All leads of a robot arm rise through the middle of its base joint, past a greased reducer. We need a fixed guard that keeps the leads off the turning parts and the grease off the leads.

Heights are from the underside of the base's 22 mm web, which is faced 102 mm across. The web has a 62 mm bore with an O-ring groove at its lower mouth, and four M5 threads on an 84 mm circle. Above it turns a hollow shaft of 66 mm bore, up to 132 mm. A lip seal for a 62 mm shaft sits in the turret from 134 to 142 mm, and the turret's floor is at 148 mm. The turret turns at up to 110 degrees a second. Nylon edge bushes, sold for a 54 mm hole, line both ends. The guard is fitted from below. One per robot, 400 a year.

A flanged tube does both jobs. It is turned from hollow C45 bar and blackened. At 110 degrees a second the seal's lip rubs at π × 62 × 110/360 = 60 mm/s, slow enough for a turned surface.

The outside is 61.94 mm: it centres in the 62 mm bore, suits the lip seal, and clears the turning shaft by 2 mm all round. The bore is 54 mm for the bushes, which leaves a 4 mm wall.

The tube is 150 mm long above its flange. It passes the seal by 8 mm and ends 2 mm above the turret's floor. The upper edge has a 1.2 mm chamfer, because it must slip through the O-ring and the lip without cutting them. The flange is 100 mm across and 6 mm thick, and lies under the web, so the tube can be drawn out downward with the joint still assembled.

CAD program (build123d, mm):

```python
"""J1 cable tube."""

import math
from dataclasses import dataclass, replace
from build123d import *

X = Vector(1, 0, 0)
Z = Vector(0, 0, 1)
PITCH = {3: 0.5, 4: 0.7, 5: 0.8, 6: 1, 8: 1.25, 10: 1.5, 12: 1.75}
CLEARANCE = {3: 3.4, 4: 4.5, 5: 5.5, 6: 6.6, 8: 9, 10: 11, 12: 13.5}
COUNTERBORE = {3: 6.5, 4: 8, 5: 10, 6: 11, 8: 14, 10: 18, 12: 20}
STOCK = 3
LEAD_IN = 0.5
DRILL_POINT = 0.3  # length of a 118 degree point, in diameters


def facing(origin, normal, x_dir):
    return Plane(origin=origin, x_dir=x_dir, z_dir=normal)


def up(z):
    return facing((0, 0, z), Z, X)


def down(z):
    return facing((0, 0, z), -Z, X)


def polar(radius, angle):
    return radius * math.cos(math.radians(angle)), radius * math.sin(math.radians(angle))


def circle_of(pcd, count, first=0, without=()):
    return tuple(polar(pcd / 2, first + 360 * k / count) for k in range(count) if k not in without)


def spun(profile, plane=Plane.XY):
    """A solid of revolution about the plane's normal, from points (diameter, z)."""
    return plane.location * Solid.revolve(Face(Wire.make_polygon([(d / 2, 0, z) for d, z in profile])), 360, Axis.Z)


def broken(profile, *edges, by=LEAD_IN):
    """The profile with a chamfer at each of these corners."""
    out = []
    for k, (d, z) in enumerate(profile):
        for e, w in (profile[k - 1], profile[(k + 1) % len(profile)]) if k in edges else ((d, z),):
            share = by / (math.hypot((e - d) / 2, w - z) or 1)
            out.append((d + (e - d) * share, z + (w - z) * share))
    return tuple(out)


def cut(*tools):
    """Takes solids, or lists of them, away from the part that is being built."""
    add([s for t in tools for s in (t if isinstance(t, list) else [t])], mode=Mode.SUBTRACT)


@dataclass(frozen=True)
class Bore:
    """A stepped round seat: (diameter, floor) along the face's normal, cleared from top; pilots get a lead-in."""
    face: Plane
    top: float
    steps: tuple
    pilots: tuple = ()

    def solid(self):
        profile, mouth = [(0, self.top)], self.top
        for d, floor in self.steps:
            profile += [(d + 2 * LEAD_IN, mouth), (d, mouth - LEAD_IN)] if d in self.pilots else [(d, mouth)]
            profile.append((d, mouth := floor))
        return spun([*profile, (0, mouth)], self.face)


@dataclass(frozen=True)
class Bolts:
    """A screwed joint. The threads begin at the face, whose normal points to the heads; grip is what they clamp."""
    face: Plane
    spots: tuple
    size: int
    length: float
    grip: float
    sink: float = 0  # height of the counterbore
    through: float = 0  # thickness of a piece that is tapped right through
    deep: float = 0  # a stated thread depth
    standard: str = "ISO4762"
    fine: float = 0  # a pitch other than the coarse one
    washer: tuple = (0, 0, 0)  # bore, outside, thickness; it lies in the counterbore
    passage: float = 0  # a stated depth of the tap drill

    def on(self, plane):
        return replace(self, face=Plane(plane.location * self.face.location))

    @property
    def pitch(self):
        return self.fine or PITCH[self.size]

    @property
    def thread(self):
        return self.through or self.deep or math.ceil(self.length - self.head_at + 2 * self.pitch)

    @property
    def drilled(self):
        return self.through or self.passage or math.ceil(self.thread + 2.5 * self.pitch)

    @property
    def head_at(self):
        return self.grip + self.washer[2]

    @property
    def counterbore(self):
        return max(COUNTERBORE[self.size], self.washer[1] + 1)

    def places(self, height=0):
        return [self.face.location * Pos(x, y, height) for x, y in self.spots]

    def tapped(self):
        core = round(self.size - self.pitch, 1)
        end = [(0, self.thread)] if self.through else [(core, self.thread), (core, self.drilled), (0, self.drilled + DRILL_POINT * core)]
        hole = spun([(0, 0), (self.size, 0), (self.size, -self.thread), *((d, -z) for d, z in end)])
        return [place * hole for place in self.places()]

    def cleared(self):
        d, wide = CLEARANCE[self.size], self.counterbore
        head = [(wide, self.grip), (wide, self.grip + self.sink)] if self.sink else []
        hole = spun([(0, 0), (d, 0), (d, self.grip), *head, (0, self.grip + self.sink)])
        return [place * hole for place in self.places()]

    def threads(self):
        return [{"male": False, "d": self.size, "pitch": self.pitch, "from": a.position, "to": b.position}
                for a, b in zip(self.places(), self.places(-self.thread))]


GROOVE_WIDTH = 2.8
GROOVE_DEPTH = 1.6
HUB_WEB = 22
TUBE_SEAL = (62, 80, 8)
J1 = up(162)
TUBE_PILOT, TUBE_GLAND = TUBE_SEAL[0], TUBE_SEAL[0] + 2 * GROOVE_DEPTH  # the cable tube is centred and sealed in the base
TUBE_SEAT = Bore(down(J1.origin.Z - HUB_WEB), STOCK + 1, ((102, 0), (TUBE_GLAND, -GROOVE_WIDTH)), (TUBE_GLAND,))
TUBE_BOLTS = Bolts(TUBE_SEAT.face, circle_of(84, 4, 45), 5, 16, 6)
J1_TUBE_D, J1_TUBE_BORE, J1_TUBE_LENGTH = TUBE_PILOT - 0.06, 54, 150
J1_TUBE = broken(((J1_TUBE_BORE, -TUBE_BOLTS.grip), (100, -TUBE_BOLTS.grip), (100, 0), (J1_TUBE_D, 0), (J1_TUBE_D, J1_TUBE_LENGTH), (J1_TUBE_BORE, J1_TUBE_LENGTH)),
                 0, 1, 4, 5, by=1.2)

with BuildPart() as guard:
    add(spun(J1_TUBE))
    cut(replace(TUBE_BOLTS, face=down(0)).cleared())

result = guard.part
```
